A battery pack in a floor robot must not rattle in its bay.

- The pack weighs 0.2 kg and is 38 wide, 73 long and 38 high. It is pushed up into the bay from below, and a cover then holds it.
- Its top is formed by two round cells lying lengthwise. Their crests are 18.8 mm apart, evenly about the middle.
- With the cover on, 1.4 mm remains between the crests and the bay's flat roof.
- Taking the pack's middle as datum, the roof has an opening for a plug from 17 to 3 mm to the right and 28.7 to 35.7 mm to the rear. Keep it free.
- The piece stays in the bay when the battery is changed.
- Knocks come from door sills and furniture. Needed: 100,000 a year.

Only 1.4 mm is left over the pack, and that gap varies with the pack's wrap and the cover. Something soft has to fill it and still push. Closed-cell foam 2 mm thick is squeezed by 0.6 mm, or 30%, which holds the pack down on its cover and leaves travel for tolerances.

The pad is 26 mm wide, so it bears on both cell crests, 18.8 mm apart, and the pack can't rock. At 18 mm long and centred on the pack it stays far from the plug's opening. A pad over the whole roof would press harder than is needed and make the cover awkward to close.

It is a flat rectangle with 2 mm corners, cut from sheet with a steel-rule die and bonded to the roof.

The part in CadQuery (millimetres):

```python
"""Battery pad."""

import cadquery as cq

PACK = (38, 73, 38)

result = cq.Workplane("XY").box(PACK[0] - 12, 18, 2, centered=(True, True, False)).edges("|Z").fillet(2)
```
